- First gear of a servo's reduction, fixed on the motor's shaft: 11,900 rpm free, 23 mN m at stall.
- Shaft: 2 mm, with a knurl of 2.04 mm over its last 3 mm. z 0 is the start of the knurl.
- Mate: brass wheel, 74 teeth, module 0.3, 20 degrees, shift -0.45, 12.75 mm away, face from z 1.0 to 2.3. Ratio 74:11.
- Both pass up together through a 6.4 mm housing bore, which is closed at z 3.5.
- Greased, sealed from water, frequent reversals.
- Yearly need: 20,000.

The load is light: 23 / 1.65 = 14 N at the pitch circle. Brass is enough, and it is quick to turn, ream and hob at this size.

At 20 degrees, 11 standard teeth would be undercut. A shift of +0.45 avoids that and lifts the root circle to 2.82 mm, which leaves 0.41 mm of brass round the 2 mm bore. The bore presses on the 2.04 mm knurl, so no key or glue is needed.

Only 1.3 mm of tooth length meshes, but the pinion is 3 mm long to use the whole knurl for grip. It ends 0.5 mm under the closed bore, and its 4.17 mm tip circle passes the bore easily, so it can be pressed on before the motor goes in.

The part in build123d (millimetres):

```python
"""Motor pinion."""

import math
from collections import namedtuple
from build123d import *

Gear = namedtuple("Gear", "module teeth shift angle thinning")
THIN = 0.015
MOTOR_PINION = Gear(0.3, 11, 0.45, 20, THIN)
TOOTH_CHAMFER = 0.15
MOTOR_PINION_L = 3
MOTOR_SHAFT_D = 2
SIDES = (-1, 1)


def polar(radius, angle):
    return radius * math.cos(angle), radius * math.sin(angle)


def half_section(points):
    """The face of (radius, z) points, to be revolved about z."""
    return Face(Wire.make_polygon([(r, 0, z) for r, z in points]))


def tip_d(gear):
    return gear.module * (gear.teeth + 2 + 2 * gear.shift)


def root_d(gear):
    return gear.module * (gear.teeth - 2.5 + 2 * gear.shift)


def half_tooth(gear, radius):
    """Half the angle that an involute tooth takes up at that radius."""
    alpha = math.radians(gear.angle)
    pitch_r = gear.module * gear.teeth / 2
    thickness = gear.module * (math.pi / 2 + 2 * gear.shift * math.tan(alpha)) - gear.thinning
    at = math.acos(min(1, pitch_r * math.cos(alpha) / radius))
    return thickness / (2 * pitch_r) + math.tan(alpha) - alpha - math.tan(at) + at


def toothed(gear):
    """Plan of a spur gear with a tooth on +x. Its tips stand a little over the blank, which trims them."""
    root, tip = root_d(gear) / 2, tip_d(gear) / 2 + 0.02
    base = max(root, gear.module * gear.teeth / 2 * math.cos(math.radians(gear.angle)))
    flank = [(r, half_tooth(gear, r)) for r in (base, base + 0.4 * (tip - base), tip)]
    foot, step, edges = flank[0][1], 2 * math.pi / gear.teeth, []
    for k in range(gear.teeth):
        for side in SIDES:
            edges.append(Edge.make_three_point_arc(*(polar(r, k * step + side * half) for r, half in flank)))
            if base > root:
                edges.append(Edge.make_line(polar(root, k * step + side * foot), polar(base, k * step + side * foot)))
        edges.append(Edge.make_line(*(polar(tip, k * step + side * flank[-1][1]) for side in SIDES)))
        edges.append(Edge.make_three_point_arc(*(polar(root, k * step + a) for a in (foot, step / 2, step - foot))))
    return Face(Wire(edges))


def chamfered(diameter, z0, z1, size=TOOTH_CHAMFER):
    """(radius, z) points of a diameter with both edges broken."""
    r = diameter / 2
    return [(r - size, z0), (r, z0 + size), (r, z1 - size), (r - size, z1)]


def bored(diameter, length):
    """(radius, z) points of a through bore with broken edges, from the top down."""
    r, c = diameter / 2, TOOTH_CHAMFER
    return [(r + c, length), (r, length - c), (r, c), (r + c, 0)]


with BuildPart() as pinion:
    extrude(toothed(MOTOR_PINION), MOTOR_PINION_L, dir=(0, 0, 1))
    blank = chamfered(tip_d(MOTOR_PINION), 0, MOTOR_PINION_L) + bored(MOTOR_SHAFT_D, MOTOR_PINION_L)
    revolve(half_section(blank), Axis.Z, mode=Mode.INTERSECT)

result = pinion.part
```
